Hold a worm and its motor against a wheel that turns a robot's thumb. Datum: the worm's axis is y; z points to the wheel, whose centre is at y 3, z 23.9; x points away from the frame.

- Wheel: 42.7 mm across, 4 mm thick, centred on x 0. Its hub and the turntable on it, 38.4 mm across, reach from x −4.4 to 12.1. A dome 46.8 mm across turns with them, over the worm from x 5.1 outward.
- Frame: flat face at x −5.2, with M2 threads at y ±4 and 3 mm pins at y ±8, all at z −19.
- Worm: 8 mm over its thread. Two thrust bearings, 3 × 8 × 3.5 mm, fill y −13 to −9.5 and −8 to −4.5. Between them sits a bush of 4.5 mm outside. The far journal runs in a bush of 8.2 mm outside that ends at y 18.
- Motor: 10 × 33 mm, with an M5.5 × 0.5 nose 1.6 mm long, parallel to the worm at x 0.7, z −10. Gears turn beyond y −13.

Thrust: 115 N either way. Dry, greased; 300 a year.

Worm, wheel and motor must keep their distances, so one block carries all the seats. I mill it from 7075, which is stiff enough for walls under 1 mm beside the bores, and at 300 a year needs no tooling.

- A 1.5 mm web at y −9.5 to −8 stands between the thrust bearings and takes the 115 N both ways. Its 4.5 mm bore holds the small bush.
- The bore beyond the web is 8.2 mm right to the open end, so the 8 mm worm slides in from there and the large bush closes it.
- The motor's seat is 10.03 mm. Its nose screws into a 1.8 mm end wall. About 0.9 mm of metal remains between the two bores.
- A window from y −7.6 to 13.6 lets the wheel reach the worm.
- A 3 mm foot carries two clearance holes and two 3.03 mm holes for the frame's pins, which set the mesh.

The model, in build123d:

```python
"""Worm housing."""

import math
from build123d import *

ADD = Mode.ADD
CUT = Mode.SUBTRACT
BOND = 0.03  # play of the motor's seat and of the pin holes
CLEAR = {1.6: 1.8, 2: 2.4, 3: 3.4}
FRAME_STEP = 9.5
THRUST_BEARING = (3, 8, 3.5)
THRUST_SEAT = THRUST_BEARING[1] + 0.2
SCREW_JOURNAL = 2.98
SCREW_BUSH = (SCREW_JOURNAL, 4.5, 1.4)
SHIM = (3, 6, 0.3)  # on the worm's collar: the stack is gauged, and the shim is picked for 0.01 to 0.03 of end play
NOSE_D = 5.5
NOSE_WALL = 1.8
BIG_MOTOR = (10, 33, 9)
SHAFT_L = 3.3
TURNTABLE_X = (16.7, 26.8)
MODULE = 0.5
SPUR_TEETH = 18
TURN_SPUR_TEETH = 22
SPUR_W = 3
WORM_MODULE = 0.6
TURN_TEETH = 68
SWING_TEETH = 24
TURN_WHEEL_W = 4
WORM_PD = 6.8
WORM_COLLAR = 4.2
WORM_END = 15
TURN_MOTOR_ANGLE = -86
TURN_REACH = 3  # the rotation worm's thread lies that much further from its bearings, which must clear the large wheel
THUMB_WEB = 1.5


def polar(radius, angle, centre=(0, 0)):
    return centre[0] + radius * math.cos(math.radians(angle)), centre[1] + radius * math.sin(math.radians(angle))


LEAD_ANGLE = math.degrees(math.asin(WORM_MODULE / WORM_PD))
WORM_LEAD = math.pi * WORM_MODULE / math.cos(math.radians(LEAD_ANGLE))
TURN_PITCH_R, SWING_PITCH_R = (teeth * WORM_LEAD / math.tau for teeth in (TURN_TEETH, SWING_TEETH))
TURN_RIM_R = TURN_PITCH_R + 0.85
TURN_WORM_X = TURNTABLE_X[0] - TURN_WHEEL_W / 2
TURN_CENTRES = TURN_PITCH_R + WORM_PD / 2
TURN_MOTOR_AT = polar(MODULE * (SPUR_TEETH + TURN_SPUR_TEETH) / 2, TURN_MOTOR_ANGLE)
THUMB_STACK, GEAR_GAP = SHIM[2] + 2 * THRUST_BEARING[2] + THUMB_WEB, SHAFT_L - SPUR_W  # from a collar to its gear's shoulder, and from a wall to the gears
GEAR_FACE = WORM_COLLAR + THUMB_STACK
WORM_WALL = GEAR_FACE - GEAR_GAP
WORM_HOUSING_HOLES, WORM_HOUSING_PINS = [(-4, -19), (4, -19)], [(-8, -19), (8, -19)]
ACROSS = {"x": Plane.YZ, "y": Plane.XZ, "z": Plane.XY}


def outline(*corners):
    """A polygon; a third number rounds that corner."""
    with BuildSketch() as sketch:
        with BuildLine():
            Polyline(*[c[:2] for c in corners], close=True)
        make_face()
        for u, v, radius in (c for c in corners if len(c) == 3):
            fillet(sketch.vertices().sort_by_distance((u, v, 0))[0], radius)
    return sketch.sketch


def rect(u0, u1, v0, v1, r=0, r1=None):
    """A rectangle, with corners of r at u0 and of r1 (or r) at u1."""
    near, far = ((k,) if k else () for k in (r, r if r1 is None else r1))
    return outline((u0, v0, *near), (u1, v0, *far), (u1, v1, *far), (u0, v1, *near))


def disc(centre, d):
    with BuildSketch() as sketch:
        with Locations(centre):
            Circle(d / 2)
    return sketch.sketch


def prism(sketch, axis, start, end):
    """The sketch, in (y, z), (x, z) or (x, y), drawn along x, y or z from start to end."""
    way = Vector(*(float(axis == name) for name in "xyz"))
    return Solid.extrude((ACROSS[axis].location * sketch.faces()[0]).translate(way * start), way * (end - start))


def slab(sketch, axis, start, end, mode=ADD):
    add(prism(sketch, axis, start, end), mode=mode)


def hole(axis, centre, d, start, end):
    slab(disc(centre, d), axis, start, end, CUT)


def turned(*profile):
    """A solid of revolution about z, from corners (radius, z)."""
    return Solid.revolve(Plane.XZ.location * outline(*profile).faces()[0], 360, Axis.Z)


def facing(at, way):
    """The place at a point whose z axis points that way."""
    return Plane(at, z_dir=way).location


def lead_in(at, way, d, size=0.3):
    """The chamfer at the mouth of a bore that opens that way."""
    add(facing(at, way) * turned((0, -size - 0.1), (d / 2 - 0.1, -size - 0.1), (d / 2 + size, 0), (0, 0)), mode=CUT)


def worm_seats(x, end, motor_at, motor, shift=0.0):
    """The bore of a worm along y, with the web between its thrust bearings, and the seat of its motor."""
    web, beside = shift + THRUST_BEARING[2] - GEAR_FACE, (x + motor_at[0], motor_at[1])
    hole("y", (x, 0), SCREW_BUSH[1], -20, 20)
    hole("y", (x, 0), THRUST_SEAT, -20, web)
    hole("y", (x, 0), THRUST_SEAT, web + THUMB_WEB, 20)
    hole("y", beside, NOSE_D, -20, 20)
    hole("y", beside, motor[0] + BOND, shift + NOSE_WALL - WORM_WALL, 20)
    lead_in((x, end, 0), Y, THRUST_SEAT, 0.2)
    lead_in((beside[0], end, beside[1]), Y, motor[0] + BOND, 0.2)


Y = Vector(0, 1, 0)

back, end = FRAME_STEP - TURN_WORM_X, WORM_END + TURN_REACH
with BuildPart() as housing:
    slab(outline((back, -22), (back + 3, -22), (back + 3, -16), (6.6, -16, 4), (6.6, -6), (4.9, -3), (4.9, 5, 2), (back, 5)), "y", -WORM_WALL, end)
    slab(rect(TURN_REACH - 10.6, TURN_REACH + 10.6, TURN_CENTRES - TURN_RIM_R - 0.3, 10, 2.1), "x", back, 5, CUT)  # where the wheel meets the worm
    worm_seats(0, end, TURN_MOTOR_AT, BIG_MOTOR)
    for at in WORM_HOUSING_HOLES:
        hole("x", at, CLEAR[2], back, 0)
    for at in WORM_HOUSING_PINS:
        hole("x", at, 3 + BOND, back, 0)

result = housing.part
```
